The front of a four-syringe pump ties barrels to drives; the largest syringe pushes its barrel up with 208 N. From the first syringe's axis and the drive's underside: axes at x = 0, 63, 126, 189; barrel clamps centred at z = 90, M3 screws at (±16, ±10) on the first, (±12.5, 0) on the others; plunger arms 10 wide and 8 high come through, rising 38 from z = 15. Behind, two 8 mm bars have M3 threads at x = 31.5, 94.5, 157.5, z = 4 and 69; a valve at (-58, 80) brings a 22 mm pilot, four M3 on a 31 mm circle and three on 45. A cover (x = -92.5 to 221.5, screws at z = 41 and 103), a lid (z = 123, screws at x = -81, 32, 158) and a base (screws under each syringe) close round it; the base rises to z = 20 outside x = -30 to 219.

Barrel and drive push against each other through this plate, so it is one piece of 6 mm aluminium, milled flat on the table with all its openings in register.

Its outline is 314 mm wide and fills the cover. Only the middle 239 mm reaches down to z = 0, because the base stands higher on both sides. Each plunger arm gets a slot 11 × 52 mm: half a millimetre beside the arm, and 3 mm beyond each end of its travel. Slot corners have a 3.5 mm radius for the cutter.

Clamps and valve body are screwed into threads through the plate. The screws to bars and gearbox are countersunk, so their heads stay clear of what is mounted in front.

Lid, base and cover are screwed into M3 threads in the plate's own edges, tapped in a jig. That saves brackets but leaves only 1.5 mm of metal on each side of the thread, so these eleven screws hold covers and base and stay out of the pumping load.

The model, in CadQuery:

```python
"""Module face. Here the first syringe's axis lies at x = 36, the drive's underside at z = 4 and the plate's front at y = 6."""

from math import cos, radians, sin
import cadquery as cq

PITCH = {3: 0.5, 4: 0.7, 5: 0.8, 6: 1, 10: 1.5}  # ISO metric coarse
CLEAR = {3: 3.4, 4: 4.5, 5: 5.5, 6: 6.6}  # ISO 273 medium
SUNK_HEAD = 2.24  # ISO 10642, times the thread
LEAD_IN = 0.5
PILOT_BORE = 22.1
SHEET_T = 1.5
SHELF_Z = 414
FOOT_H = 3
FACE_T = 6
MODULE_LEFT = -58
MODULE_RIGHT = 259
FACE_Y = 6
MODULE_Z = SHELF_Z + FOOT_H
MODULE_BASE_T = 24
MODULE_FLOOR = 421
MODULE_TOP = 544
SYRINGE_X = [36 + 63 * k for k in range(4)]
STROKE = 38
LARGE = dict(screws=[(u, v) for u in (-16, 16) for v in (-10, 10)])
SMALL = dict(screws=[(-12.5, 0), (12.5, 0)])
SYRINGES = (LARGE, SMALL, SMALL, SMALL)
CLAMP_Z = 511
DRIVE_Z = 436
TONGUE_W = 10
TONGUE_T = 8
BAR_LEFT, BAR_RIGHT, BAR_T, BRIDGE_Z = 11, 250, 8, 486
BAR_SCREWS = [(a + b) / 2 for a, b in zip(SYRINGE_X, SYRINGE_X[1:])]
LID_SCREWS, COVER_SCREWS, MODULE_VALVE = (-45, 68, 194), (462, 524), (-22, 501)
VALVE_SCREW_R = 22.5
GEARBOX_HOLES = 31
UP, DOWN, LEFT, RIGHT = (0, 0, 1), (0, 0, -1), (-1, 0, 0), (1, 0, 0)


def around(radius, count, first=0, x=0, y=0):
    return [(x + radius * cos(radians(first + 360 * k / count)), y + radius * sin(radians(first + 360 * k / count))) for k in range(count)]


def tapped(body, plane, points, size, depth):
    """Blind threads, with their core drilled two pitches deeper."""
    face = cq.Workplane(plane)
    body = body.copyWorkplane(face).pushPoints(points).hole(size, depth)
    return body.copyWorkplane(face).pushPoints(points).hole(size - PITCH[size], depth + 2 * PITCH[size])


left, right, low, rim, top = MODULE_LEFT + SHEET_T, MODULE_RIGHT - SHEET_T, MODULE_FLOOR - MODULE_Z, MODULE_BASE_T, MODULE_TOP - MODULE_Z
front, middle = cq.Workplane("XZ", origin=(0, FACE_Y, 0)), FACE_Y + FACE_T / 2

plate = (
    front.polyline([(left, rim), (BAR_LEFT, rim), (BAR_LEFT, low), (BAR_RIGHT, low), (BAR_RIGHT, rim), (right, rim), (right, top), (left, top)])
    .close()
    .extrude(-FACE_T)
    .edges("|Y")
    .edges(cq.selectors.BoxSelector((BAR_LEFT - 1, FACE_Y - 1, rim - 1), (BAR_RIGHT + 1, FACE_Y + FACE_T + 1, rim + 1)))
    .fillet(3.5)
)

# Slots for the drives' tongues
slots = (
    cq.Workplane("XZ", origin=(0, FACE_Y, 0))
    .pushPoints([(x, DRIVE_Z - MODULE_Z + (TONGUE_T + STROKE) / 2) for x in SYRINGE_X])
    .rect(TONGUE_W + 1, TONGUE_T + STROKE + 6)
    .extrude(-FACE_T)
    .edges("|Y")
    .fillet(3.5)
)
plate = plate.cut(slots)

# Screws of the clamps and the bars
front = cq.Workplane("XZ", origin=(0, FACE_Y, 0))
clamp_screws = [(x + u, CLAMP_Z - MODULE_Z + v) for x, size in zip(SYRINGE_X, SYRINGES) for u, v in size["screws"]]
bar_screws = [(x, z + BAR_T / 2 - MODULE_Z) for x in BAR_SCREWS for z in (MODULE_FLOOR, BRIDGE_Z)]
plate = plate.copyWorkplane(front).pushPoints(clamp_screws).hole(3)
plate = plate.copyWorkplane(front).pushPoints(bar_screws).cskHole(CLEAR[3], SUNK_HEAD * 3, 90)

# The pilot bore and screw holes of the valve
valve_x, valve_z = MODULE_VALVE[0], MODULE_VALVE[1] - MODULE_Z
plate = plate.copyWorkplane(front).pushPoints([(valve_x, valve_z)]).cskHole(PILOT_BORE, PILOT_BORE + 2 * LEAD_IN, 90)
plate = plate.copyWorkplane(front).pushPoints(around(GEARBOX_HOLES / 2, 4, 45, valve_x, valve_z)).cskHole(CLEAR[3], SUNK_HEAD * 3, 90)
plate = plate.copyWorkplane(front).pushPoints(around(VALVE_SCREW_R, 3, 90, valve_x, valve_z)).hole(3)

# Threads in the plate's edges
plate = tapped(plate, cq.Plane((0, middle, low), RIGHT, DOWN), [(x, 0) for x in SYRINGE_X], 3, 7)
plate = tapped(plate, cq.Plane((0, middle, top), RIGHT, UP), [(x, 0) for x in LID_SCREWS], 3, 9)
for x, way in ((left, LEFT), (right, RIGHT)):
    plate = tapped(plate, cq.Plane((x, middle, 0), UP, way), [(z - MODULE_Z, 0) for z in COVER_SCREWS], 3, 6)

result = plate
```
